On an articulated concrete screed the rear body may roll 8° either way against the centre joint, and then has to meet a solid stop on each side. Take the roll axis as datum. A steel wing on the joint, 12.7 mm thick, comes up 150 mm to the side; at 8° its top edge lies level, 55 mm above the axis. The wing's rear face is 47 mm in front of the rear body's flat steel wall, which is free above that level for 130 mm. The rolling torque reaches 2,900 N m, so the wing pushes up with 19.3 kN. Mud and concrete collect there. Build 240 a year.

The stop is a bracket on the wall, loaded upwards near its tip. A plate standing on edge is stiffest that way, so I cut it by laser from 15.88 mm S355 and weld its rear edge to the wall.

It reaches 64.7 mm forward: 47 to the wing, 12.7 across it and 5 beyond, so that the wing always meets the full straight edge and not the rounded corner. The lower edge is level, like the wing at 8°, and they touch over 15.9 × 12.7 mm at 96 MPa.

The force acts 53 mm from the wall. A root 120 mm high keeps bending there at 27 MPa and gives the weld a long run. Towards the tip the moment falls, so the upper edge slopes down to 20 mm.

The model, in FreeCAD:

```python
"""Stop block. The origin is its lower corner at the wall, 55 above the roll axis; -x points forward to the wing, y up, and z through the thickness, whose middle stands 150 to the side of the axis."""

import math

import FreeCAD as App
import Part
from FreeCAD import Vector

T13 = 12.7
T16 = 15.88
FRONT_AXLE, WHEELBASE = 600, 1150
NOSE_Y = 1282
JOINT_Y = FRONT_AXLE + WHEELBASE / 2
KNUCKLE_BACK = 60


def outline(*corners):
    """A polygon; a corner (x, y, r) is rounded."""
    points = [Vector(corner[0], corner[1], 0) for corner in corners]
    arcs = []
    for i, (x, y, *radius) in enumerate(corners):
        p = points[i]
        if not radius:
            arcs.append((p,))
            continue
        r = radius[0]
        back = (points[i - 1] - p).normalize()
        ahead = (points[(i + 1) % len(points)] - p).normalize()
        half = back.getAngle(ahead) / 2
        setback = r / math.tan(half)
        middle = (back + ahead).normalize() * (r / math.sin(half) - r)
        arcs.append((p + back * setback, p + middle, p + ahead * setback))

    edges = []
    for i, arc in enumerate(arcs):
        edges.append(Part.LineSegment(arcs[i - 1][-1], arc[0]).toShape())
        if len(arc) == 3:
            edges.append(Part.Arc(*arc).toShape())
    return Part.Face(Part.Wire(edges))


reach = NOSE_Y - JOINT_Y - KNUCKLE_BACK + T13 + 5
stop = outline((0, 0), (0, 120), (-15, 120, 5), (-reach, 20, 5), (-reach, 0, 3)).extrude(Vector(0, 0, T16))

result = stop
Part.show(result)
```
